- Starboard wall of a toy boat's spring motor, outer face at Z −6.5. Datum: drum axis; X aft, Y up, Z to port.
- Case: X −13.3 to 20.7, Y from −14. Its 1.2 mm pegs stand at (−11.7, −6.2), (−5.2, −11.3), (18.2, −12.8), (19.2, −0.3), (19.2, −5.8). Its front bridge ends at Z −1.6. Its rear wall, X 18.4 to 20.7, has a 1.4 mm string slot at Y −2.6, open to this wall. The string's knob rests its 3.6 mm round nose 0.9 deep in the rear wall's outer face, at Y −2.6, Z 0, where a recess 0.5 deep runs from Z −3 to 3.
- Journals: drum 2.6 mm at (0, 0); axle 2 mm at (14.8, −10.2), its pinion ending at Z −4.35; idler 1.4 mm, moving from (6.1, −9.9) to (8.1, −8.3), with a 2.1 mm shaft inboard.
- The spring coil, Z −5 to −2, hooks on near (−8.6, −10.8) and must not touch the idler.
- A later kit's upright 1.2 mm shaft needs a top bearing at X 14.8, Z 0.
- Loads: 45 N axle thrust, 25 N aft at the drum. Wet. 100,000 yearly.

This wall does more than close the motor: it anchors the spring and locates the axle. It is one ABS plate, 1.2 thick, with everything standing on its inner face, so it draws straight from the mould. Only the hole in the lug needs a side pin.

The spring hooks round a 2.1 mm post. Its pull draws the coil toward the idler, so a curved guard, 1.1 thick and 3.2 high, stands between them, and a rib carries the guard's end aft.

A boss 0.8 high round the axle meets the pinion with 0.15 mm of end play. The journals have 0.2 play.

A tongue 1.3 wide shuts the string's slot after assembly. The lug bridges over the string, with a 1.4 hole for the later kit's shaft.

The peg holes are countersunk to 1.9, so the pegs can be heat-staked flush. The 45 N thrust falls mostly on the pegs beside the axle, and that joint is to be tested.

The model, in CadQuery:

```python
"""Cover."""

from math import cos, radians, sin, tan
import cadquery as cq

DRAFT, CORNER_R, EDGE_R, LEAD_IN = 0.6, 0.5, 0.4, 0.3
PLAY = 0.2
AXLE_D = 2
MODULE = 0.4
MAIN_TEETH = 48
IDLER_PINION_TEETH, IDLER_WHEEL_TEETH, AXLE_TEETH = 10, 22, 13
CENTRES_1 = MODULE * (MAIN_TEETH + IDLER_PINION_TEETH) / 2
CENTRES_2 = MODULE * (IDLER_WHEEL_TEETH + AXLE_TEETH) / 2
IDLER_ANGLE, AXLE_ANGLE = -46, -15
SLOT_SWING = 2 * 360 / (MAIN_TEETH + IDLER_PINION_TEETH)  # the idler rolls by two teeth from end to end


def polar(radius, angle):
    return cq.Vector(radius * cos(radians(angle)), radius * sin(radians(angle)))


IDLER_IN = polar(CENTRES_1, IDLER_ANGLE)
IDLER_OUT = polar(CENTRES_1, IDLER_ANGLE - SLOT_SWING)
AXLE_AT = IDLER_IN + polar(CENTRES_2, AXLE_ANGLE)
CASE_FRONT, CASE_REAR, CASE_BOTTOM = -13.3, 20.7, -14
NOSE_TOP, TAIL_TOP = -4.7, 1.3
HUMP_AT, HUMP_R = (-0.5, -4), 8.9
HEEL_X, HEEL_Y = 19.4, -7.4  # the step under the rear wall
CASE_HALF = 6.5
COVER_T = 1.2
COVER_IN = COVER_T - CASE_HALF
BRIDGE_L = 3.3
BRIDGE_H = 3
WINDOW_END = -1.6
REAR_WALL = 2.3
EXIT_Y = -2.6
EXIT_D = 1.4
RECESS_W = 6
SEAT_DEEP = 0.9
SLOT_PLAY = 0.1  # the exit is open toward the cover, for a string that has its knob on, and a tongue of the cover shuts it
POST_AT, POST_D, POST_H = (-8.6, -10.8), 2.1, 5  # the spring's outer anchor, on the cover
GUARD_AT, GUARD_R, GUARD_T, GUARD_H = cq.Vector(0.2, 1.3), 10, 1.1, 3.2  # a wall on the cover that keeps the coil off the idler
GUARD_FROM, GUARD_SPAN = -100, 70
RIB_H, RIB_LAP = 3, 5  # the rib runs off the guard so many degrees before its end
BOSS_D, BOSS_H = 3.6, 0.8  # the axle's thrust boss on the cover, which the pinion's gate passes outside
PILLAR_AT = (-5.2, -11.3)
BRIDGE_PEG = (-11.7, -6.2)
PEG_HOLE_D = 1.3
PEG_HEAD_D = 1.9
HEEL_PEG = (18.2, -12.8)
PEGS = [BRIDGE_PEG, PILLAR_AT, HEEL_PEG, (19.2, -0.3), (19.2, -5.8)]
LUG_W, LUG_TOP, LUG_T, LUG_HOLE_D, RISER_T = 5.2, 4.3, 1.3, 1.4, 0.8
COVER_JOURNAL_D = 2.6
IDLER_PIVOT_D = 1.4
SLOPE = tan(radians(DRAFT))

outer_face = cq.Workplane("XY", origin=(0, 0, -CASE_HALF))
inner_face = cq.Workplane("XY", origin=(0, 0, COVER_IN))

# plate
cover = (
    outer_face.moveTo(CASE_FRONT, CASE_BOTTOM)
    .lineTo(HEEL_X, CASE_BOTTOM)
    .lineTo(HEEL_X, HEEL_Y)
    .lineTo(CASE_REAR, HEEL_Y)
    .lineTo(CASE_REAR, TAIL_TOP - CORNER_R)
    .tangentArcPoint((-CORNER_R, CORNER_R))
    .lineTo(0, TAIL_TOP)
    .lineTo(0, NOSE_TOP)
    .lineTo(CASE_FRONT + CORNER_R, NOSE_TOP)
    .tangentArcPoint((-CORNER_R, -CORNER_R))
    .close()
    .extrude(COVER_T)
    .union(outer_face.moveTo(*HUMP_AT).circle(HUMP_R).extrude(COVER_T))
    .union(outer_face.moveTo(AXLE_AT.x, LUG_TOP / 2).rect(LUG_W, LUG_TOP).extrude(COVER_T))
    .faces("<Z")
    .edges()
    .fillet(EDGE_R / 2)
)

# the drum's hole and the idler's slot
slot_at = (IDLER_IN + IDLER_OUT) * 0.5
slot_d = IDLER_PIVOT_D + PLAY
cover = cover.cut(outer_face.circle((COVER_JOURNAL_D + PLAY) / 2).extrude(COVER_T)).cut(
    outer_face.moveTo(slot_at.x, slot_at.y)
    .slot2D((IDLER_IN - IDLER_OUT).Length + slot_d, slot_d, IDLER_ANGLE - SLOT_SWING / 2 + 90)
    .extrude(COVER_T)
)
mouths = cover.faces(">Z").val().innerWires()
cover = cover.newObject([edge for mouth in mouths for edge in mouth.Edges()]).chamfer(LEAD_IN / 2)

# thrust boss round the axle
cover = (
    cover.union(inner_face.moveTo(AXLE_AT.x, AXLE_AT.y).circle(BOSS_D / 2).extrude(BOSS_H))
    .cut(outer_face.moveTo(AXLE_AT.x, AXLE_AT.y).circle((AXLE_D + PLAY) / 2).extrude(COVER_T + BOSS_H))
    .faces(">Z")
    .edges(cq.selectors.RadiusNthSelector(0))
    .chamfer(LEAD_IN / 2)
)

# guard between the spring and the idler, and the rib that carries it on to the rear wall
guard_mid, guard_to = GUARD_FROM + GUARD_SPAN / 2, GUARD_FROM + GUARD_SPAN
outer_from, outer_mid, outer_to = [
    (GUARD_AT + polar(GUARD_R + GUARD_T, a)).toTuple()[:2] for a in (GUARD_FROM, guard_mid, guard_to)
]
inner_from, inner_mid, inner_to = [
    (GUARD_AT + polar(GUARD_R, a)).toTuple()[:2] for a in (GUARD_FROM, guard_mid, guard_to)
]
guard = (
    inner_face.moveTo(*outer_from)
    .threePointArc(outer_mid, outer_to)
    .tangentArcPoint(inner_to, relative=False)
    .threePointArc(inner_mid, inner_from)
    .tangentArcPoint(outer_from, relative=False)
    .close()
    .extrude(GUARD_H, taper=DRAFT)
)
start = GUARD_AT + polar(GUARD_R + GUARD_T / 2, guard_to - RIB_LAP)
rib_l = CASE_REAR - REAR_WALL - PLAY - start.x
rib = inner_face.moveTo(start.x + rib_l / 2, start.y).rect(rib_l, GUARD_T).extrude(RIB_H, taper=DRAFT)
cover = cover.union(guard).union(rib)

# its part of the bridge, and the spring's post
bridge = (
    inner_face.moveTo(CASE_FRONT, NOSE_TOP - BRIDGE_H)
    .hLine(BRIDGE_L)
    .vLine(BRIDGE_H)
    .hLine(CORNER_R - BRIDGE_L)
    .tangentArcPoint((-CORNER_R, -CORNER_R))
    .close()
    .extrude(WINDOW_END - COVER_IN, taper=DRAFT)
)
post = (
    cq.Workplane("XZ", origin=(*POST_AT, COVER_IN))
    .polyline(
        [
            (0, 0),
            (POST_D / 2, 0),
            (POST_D / 2 - (POST_H - LEAD_IN) * SLOPE, POST_H - LEAD_IN),
            (POST_D / 2 - POST_H * SLOPE - LEAD_IN, POST_H),
            (0, POST_H),
        ]
    )
    .close()
    .revolve(360, (0, 0, 0), (0, 1, 0))
)
cover = (
    cover.union(bridge)
    .union(post)
    .faces("<Z")
    .workplane(origin=(0, 0, -CASE_HALF))
    .pushPoints([(x, -y) for x, y in PEGS])  # seen from outside, y runs down
    .cskHole(PEG_HOLE_D, PEG_HEAD_D, 90)
)

# tongue that shuts the string's slot, stepped back behind the knob
recess = (
    cq.Workplane("XY", origin=(CASE_REAR, EXIT_Y, -RECESS_W / 2))
    .rect(2 * SEAT_DEEP, 2 * EXIT_D)
    .extrude(RECESS_W / 2, taper=-DRAFT)
)
tongue = (
    inner_face.moveTo(CASE_REAR - REAR_WALL / 2, EXIT_Y)
    .rect(REAR_WALL, EXIT_D - SLOT_PLAY)
    .extrude(-EXIT_D / 2 - COVER_IN, taper=DRAFT)
    .cut(recess)
    .faces(">Z")
    .edges("<X")
    .fillet(EDGE_R)
)
cover = cover.union(tongue)

# lug over the string, on its riser; its hole is the top bearing for the later kit's upright shaft
lug = (
    inner_face.moveTo(AXLE_AT.x, LUG_TOP - LUG_T / 2)
    .rect(LUG_W, LUG_T)
    .extrude(-COVER_IN + LUG_W / 2, taper=DRAFT)
    .faces(">Z")
    .edges("|Y")
    .fillet(LUG_W / 2 - EDGE_R)
)
riser = (
    inner_face.moveTo(AXLE_AT.x, (LUG_TOP + EXIT_Y) / 2)
    .rect(LUG_W, LUG_TOP - EXIT_Y)
    .extrude(RISER_T, taper=DRAFT)
)
lug_hole = cq.Workplane("XZ", origin=(AXLE_AT.x, LUG_TOP, 0)).circle(LUG_HOLE_D / 2).extrude(2 * LUG_T)
cover = cover.union(lug).union(riser).cut(lug_hole)

result = cover
```
